Three moulded pole bodies of a 1,000 V switch are stacked side by side on four earthed M6 tie rods, two at the top and two at the bottom. We need the piece that goes between neighbouring bodies, round each pair of rods.

- It holds the facing sides of two bodies 20 mm apart and keeps them in line.
- The two rods through it are 18 mm apart, one behind the other.
- Each body has a pocket centred on the rod pair: 30 x 16 mm at its mouth, 2 mm corner radii, narrowing by 1.5 degrees a side, 27 mm deep.
- Round that pocket the body is 36 mm deep from front to back, and it ends 12 mm beyond the rods' line.
- The rods squeeze the stack for the life of the switch, beside copper that runs warm.
- Live plates pass in front, so no rod may lie bare between the poles.
- We build 10,000 switches a year with four places each: 40,000 pieces.

This piece is squeezed for years next to warm copper and must insulate. A thermoplastic could creep and let the tie rods go slack, so it is compression-moulded BMC.

Its body is 20 mm long and 36 x 24 mm outside, which matches the depth of the pole bodies and closes round both rods. A spigot at each end, 29.7 x 15.7 mm and 2 mm high, enters the neighbour's 30 x 16 mm pocket with 0.15 mm to spare on each side. That lines the poles up, while the shoulder round the spigot takes the squeeze.

A solid block would be slow to cure, so a 26 x 12 mm pocket from each end leaves walls of about 5 and 6 mm and a 3 mm web in the middle. The mould parts through this web, and all faces draw away from it. The rods pass through 6.6 mm holes in the web. Both ends are alike, so one moulding fits all four places either way round.

CAD program (build123d, mm):

```python
"""Spacer."""

from build123d import *

PITCH = 80
SIDES = (-1, 1)
DRAFT, POCKET_DRAFT = 0.6, 1.5
M6_HOLE = 6.6
FRAME_D = 36
ROD_Y = 9
ROD_PAIR = [(s * ROD_Y, 0) for s in SIDES]
BASE_W = 60
ROD_POCKET = (30, 16)
SPACER_L, SPACER_H, SPACER_WEB, SPACER_POCKET = PITCH - BASE_W, 24, 3, (26, 12)
SPIGOT, SPIGOT_H = [size - 0.3 for size in ROD_POCKET], 2  # enters the rod pocket and lines the poles up

with BuildPart() as spacer:
    with BuildSketch():
        RectangleRounded(FRAME_D, SPACER_H, 1.5)
    extrude(amount=SPACER_L / 2, taper=DRAFT)
    with BuildSketch(Plane.XY.offset(SPACER_L / 2)):
        RectangleRounded(*SPIGOT, 2)
    extrude(amount=SPIGOT_H, taper=POCKET_DRAFT)
    with BuildSketch(Plane.XY.offset(SPACER_L / 2 + SPIGOT_H)):
        RectangleRounded(*SPACER_POCKET, 2)
    extrude(amount=(SPACER_WEB - SPACER_L) / 2 - SPIGOT_H, taper=POCKET_DRAFT, mode=Mode.SUBTRACT)
    mirror(about=Plane.XY)
    with Locations(ROD_PAIR):
        Hole(M6_HOLE / 2)

result = spacer.part
```
